A robot vacuum's dust bin opens at a level seam, and this is its upper half. Take x to the right and y forward from the robot's centre, and z up from the seam. The bin's rear is an arc of 174.7 mm radius within x = ±125.5; its front is at y = -60 from x = -68 to 105, and at y = -117 to the left of that; on the right it slants from (105, -100) to (125.5, -117). Guide ribs above leave 18.8 mm. The hinge pins, 2 mm thick, are at x = -54 and 88, y = -56, z = 0, in 5 mm forks with their floors at z = -3.5. A filter frame with its top at z = 7 snaps in by three 3.2 x 1.7 mm pips at z = 6.1: two at the rear, x = ±47.7, and one in front, x = 15. The 136 x 56 mm filter, centred at (15, -101), reaches z = 10.9. Air leaves to the fan through the front wall at y = -117, x = -116 to -88, z = 7 to 15.5. A sliding latch fills the rear middle as far forward as y = -152, 34 mm wide at its finger cup, whose top is at z = 15, and 38.2 mm behind the bin's face, its two hooks, 2.8 mm wide at x = ±5 and y = -168.3 to -163.3, rising through the top. Ledges at x = ±19.9, y = -160, z = -8.5 are there to hold the lid shut. Fan suction reaches 2.3 kPa, and the central vacuum that empties the bin on the dock draws 8 kPa in it; 20,000 a year.

The owner should see when the bin is full, and the lid must keep its shape under suction, at worst the central vacuum's: 8 kPa on about 0.02 m² is 160 N. Clear PC with 2 mm walls does both, and is tough enough for a part that gets dropped. Taken as a plain plate of 170 x 100 mm that rests on its edges, the top bears 11 MPa, where PC yields at about 60, and bends by 4 mm, then springs back; its ribs and side walls make that less.

Three ribs under the top hold the filter down at z = 10.9, and four short ones at the rear stop its frame at z = 7. The frame's pips snap into three oval windows 0.3 to 0.4 mm larger than they are. Walls round the latch keep dust away from it, and a slot in the top lets its hooks through.

Two arms hang 12 mm below the seam, and their barbs catch 0.5 mm under the ledges. They are ramped both ways, so a pull opens the lid; I estimate 9 N, to be tested. The hinge eyes are 4.6 mm wide with 2.2 mm bores. Each has a heel that meets the floor of its fork at 110 degrees, so the open lid stands by itself.

CAD program (CadQuery, mm):

```python
"""Bin lid. Here z counts from the floor under the robot, so the seam is at z = 48; x and y are the brief's."""

import math
import cadquery as cq

DRAFT = 0.6
PLAY = 0.3
BODY_R = 175.0
GEAR_PIN_D = 2.0
PIN_RUN_D = GEAR_PIN_D + 0.2
BIN_X = 125.5
BIN_R = 174.7
BIN_SEAM_Z = 48.0
BIN_TOP_Z = 66.3
BIN_WALL = 2.0
BIN_FRONT_Y, BIN_SHOULDER_Y, BIN_SIDES = -60.0, -117.0, (-68.0, 105.0)
OUTLET_X = (-116.0, -88.0)
OUTLET_Z = (55.0, 63.5)
BIN_HINGE_Y = -56.0
BIN_HINGE_X = (-54.0, 88.0)
LID_HEEL = (2.6, 3.0)
FILTER_AT, FILTER_SIZE, FILTER_Z, FRAME_TOP_Z, MESH_T, SPONGE_T, HEPA_T = (15.0, -101.0), (136.0, 56.0), 48.5, 55.0, 0.3, 3.0, 8.0
HEPA_Z = FILTER_Z + MESH_T + 0.7 * SPONGE_T
PIP_X = 47.7
PIP_Z = 54.1
PIP_SIZE = (3.2, 1.7)
FRONT_PIP_X = 15.0
LID_CATCH_X, LID_CATCH_Y, LID_CATCH_Z, LID_CATCH_W, LID_CATCH_BARB = (18.5, 19.7), -160.0, 39.5, 7.0, 0.5
CUP_W = 34.0
CUP_Z = (41.5, 63.0)
CUP_R = 5.0
CUP_BACK_Y = -152.0
LATCH_TRAVEL = 5.0
LATCH_POCKET_X = 20.3
HOOK_X = 5.0


def tan(a):
    return math.tan(math.radians(a))


def outline(corners, z=0.0, inset=0.0):
    """A wire round anticlockwise corners (x, y, radius), moved inward by inset."""
    points, rounds = [cq.Vector(c[0], c[1], z) for c in corners], []
    for k, corner in enumerate(corners):
        a = (points[k] - points[k - 1]).normalized()
        b = (points[(k + 1) % len(points)] - points[k]).normalized()
        turn = math.atan2(a.cross(b).z, a.dot(b))
        tip = points[k] + cq.Vector(-a.y - b.y, a.x + b.x, 0) * (inset / (1 + a.dot(b)))
        r = max(corner[2] - math.copysign(1, turn) * inset, 0.3) if corner[2:] and corner[2] else 0
        run = r * math.tan(abs(turn) / 2)
        rounds.append((tip - a * run, tip + (b - a).normalized() * (r / math.cos(turn / 2) - r), tip + b * run))
    edges = []
    for (start, middle, end), following in zip(rounds, rounds[1:] + rounds[:1]):
        if (end - start).Length > 1e-6:
            edges.append(cq.Edge.makeThreePointArc(start, middle, end))
        if (following[0] - end).Length > 1e-6:
            edges.append(cq.Edge.makeLine(end, following[0]))
    return cq.Wire.assembleEdges(edges)


def rect(x0, x1, y0, y1, r=0.0):
    return [(x0, y0, r), (x1, y0, r), (x1, y1, r), (x0, y1, r)]


def about(x, y, w, h, r=0.0):
    return rect(x - w / 2, x + w / 2, y - h / 2, y + h / 2, r)


def prism(corners, z0, z1, inset=0.0, draft=DRAFT):
    """A block on the corners at z0 that narrows toward z1; with a negative draft it widens."""
    wires = [outline(corners, z0, inset), outline(corners, z1, inset + abs(z1 - z0) * tan(draft))]
    return cq.Workplane(obj=cq.Solid.makeLoft(wires, True))


def pin(d, z0, z1):
    """Round, d across at z0, narrowing toward z1."""
    profile = [(0, z0), (d / 2, z0), (d / 2 - abs(z1 - z0) * tan(DRAFT), z1), (0, z1)]
    return cq.Workplane("XZ").polyline(profile).close().revolve(360, (0, 0, 0), (0, 1, 0))


def block(x0, x1, y0, y1, z0, z1):
    return cq.Workplane("XY").box(x1 - x0, y1 - y0, z1 - z0, centered=False).translate((x0, y0, z0))


def bin_outline(corner=6.0):
    """The bin in plan, without its round face."""
    left, right = BIN_SIDES
    return [(-BIN_X, -190), (BIN_X, -190), (BIN_X, BIN_SHOULDER_Y), (right, -100, 8), (right, BIN_FRONT_Y, corner),
            (left, BIN_FRONT_Y, corner), (left, BIN_SHOULDER_Y, 4), (-BIN_X, BIN_SHOULDER_Y)]


def bin_room(z, r, wall=BIN_WALL):
    """The hollow of the lid, from the seam to z, where its corners are rounded with r."""
    start, inset = BIN_SEAM_Z - 1, wall - tan(DRAFT)
    room = prism(bin_outline(), start, z, inset).faces(">Z").edges().fillet(r)
    return room.intersect(pin(2 * (BIN_R - inset), start, z).faces(">Z").edges().fillet(r))


def lid_catch():
    """An arm that hangs from the lid into the latch's pocket; its barb is ramped both ways, and should let go at a pull of 9 N, an estimate to be tested."""
    (back, face), z = LID_CATCH_X, LID_CATCH_Z
    tip = face + 0.2 + LID_CATCH_BARB
    arm = [(back + 0.05, z - 3.5), (face - 0.3, z - 3.5), (tip, z - 1), (tip, z - 0.6), (face, z + 0.1), (face, BIN_SEAM_Z),
           (LATCH_POCKET_X + 0.8, BIN_SEAM_Z), (LATCH_POCKET_X + 0.8, BIN_TOP_Z - 1), (back - 0.3, BIN_TOP_Z - 1)]
    return (
        cq.Workplane("XZ", origin=(0, LID_CATCH_Y + 5, 0))
        .polyline(arm).close().extrude(10)
        .intersect(prism(about(0, LID_CATCH_Y, 60, LID_CATCH_W), z - 4, BIN_TOP_Z, draft=-DRAFT))
    )


def pip_windows(reach=2.0):
    """The three ovals in the lid's wall that take the filter frame's pips."""
    w, h = PIP_SIZE[0] + 0.4, PIP_SIZE[1] + 0.3

    def oval(x, y0, y1):
        return block(x - w / 2, x + w / 2, y0, y1, PIP_Z - h / 2, PIP_Z + h / 2).edges("|Y").fillet(PIP_SIZE[1] / 2)

    inside = cq.Workplane("XY").circle(BIN_R - BIN_WALL - 0.3).extrude(100)
    rear = [oval(s * PIP_X, -BIN_R - reach, -160).cut(inside) for s in (1, -1)]
    return [*rear, oval(FRONT_PIP_X, BIN_FRONT_Y - BIN_WALL - 0.3, BIN_FRONT_Y + reach)]


def latch_pocket(z):
    """The walls round the latch, from the seam to z."""
    room = rect(-LATCH_POCKET_X, LATCH_POCKET_X, -180, CUP_BACK_Y + 0.6, 1)
    return (
        prism(room, BIN_SEAM_Z, z, -1.4, -DRAFT)
        .cut(prism(room, BIN_SEAM_Z, z, -0.2))
        .intersect(cq.Workplane("XY").circle(BIN_R - 1).extrude(100))
    )


def latch_window(reach=5.0):
    z0, z1 = CUP_Z[0] - LATCH_TRAVEL, CUP_Z[1] + PLAY
    w = CUP_W / 2 + 0.4
    return (
        cq.Workplane("XZ", origin=(0, -170.5, 0))
        .polyline([(-w, z0), (w, z0), (w + 0.2, BIN_SEAM_Z), (w, z1), (-w, z1), (-w - 0.2, BIN_SEAM_Z)]).close()
        .extrude(BODY_R + reach - 170.5)
        .edges("|Y and <Z").fillet(CUP_R)
        .edges("|Y and >Z").fillet(3.5)
    )


def outlet_window(y0, y1):
    return block(*OUTLET_X, y0, y1, *OUTLET_Z).edges("|Y").fillet(1)


def knuckle(x, w, heel):
    """A hinge eye in front of the bin, w wide; its web leans on the lid."""
    y, z = BIN_HINGE_Y, BIN_SEAM_Z
    web = [(y + LID_HEEL[0], z), (y + LID_HEEL[0], z + heel), (BIN_FRONT_Y - 1, z + 7), (BIN_FRONT_Y - 1, z + 0.2), (y - 2, z + 0.2)]
    eye = (
        cq.Workplane("YZ", origin=(x - w, 0, 0)).polyline(web).close().extrude(2 * w)
        .union(cq.Workplane("YZ", origin=(x - w, y, z)).circle(2.8).extrude(2 * w))
    )
    upper, lower = (prism(about(x, y, w, 20), z, z + s * 8) for s in (1, -1))
    return eye.intersect(upper.union(lower))


ceiling, (fx, fy), hepa_top = BIN_TOP_Z - BIN_WALL, FILTER_AT, HEPA_Z + HEPA_T

lid = (
    prism(bin_outline(), BIN_SEAM_Z, BIN_TOP_Z)
    .intersect(pin(2 * BIN_R, BIN_SEAM_Z, BIN_TOP_Z))
    .cut(bin_room(ceiling, BIN_WALL / 2))
)

# Latch pocket, stops for the filter frame, and ribs that hold the filter down
lid = lid.union(latch_pocket(ceiling + 1))
stop = prism(rect(BIN_R - 9, BIN_R - 1.2, -0.55, 0.55), FRAME_TOP_Z, ceiling + 1, draft=-DRAFT)
for a in (-54, -79, -101, -126):
    lid = lid.union(stop.rotate((0, 0, 0), (0, 0, 1), a))
for x in (-50, 0, 50):
    lid = lid.union(prism(about(fx + x, fy, 1.2, FILTER_SIZE[1] - 8), hepa_top, ceiling + 1, draft=-DRAFT))

# Long roots of the ribs and of the pocket's front wall, at the ceiling
lid = (
    lid.edges(cq.selectors.BoxSelector((-40, CUP_BACK_Y, ceiling - 0.1), (70, -76, ceiling + 0.1)))
    .filter(lambda e: e.Length() > 25)
    .fillet(0.7)
)

lid = (
    lid.cut(latch_window())
    .cut(outlet_window(BIN_SHOULDER_Y - 3, BIN_SHOULDER_Y + 2))
    .cut(block(-HOOK_X - 2, HOOK_X + 2, -170.4, -162, ceiling - 1, BIN_TOP_Z + 1).edges("|Z").fillet(1))
)
for window in pip_windows():
    lid = lid.cut(window)
catch = lid_catch()
lid = lid.union(catch).union(catch.mirror("YZ"))

# Hinge eyes
for x in BIN_HINGE_X:
    lid = lid.union(knuckle(x, 4.6, LID_HEEL[1]))
for x in BIN_HINGE_X:
    lid = lid.cut(cq.Workplane("YZ", origin=(x - 3, BIN_HINGE_Y, BIN_SEAM_Z)).circle(PIN_RUN_D / 2).extrude(6))

result = lid
```
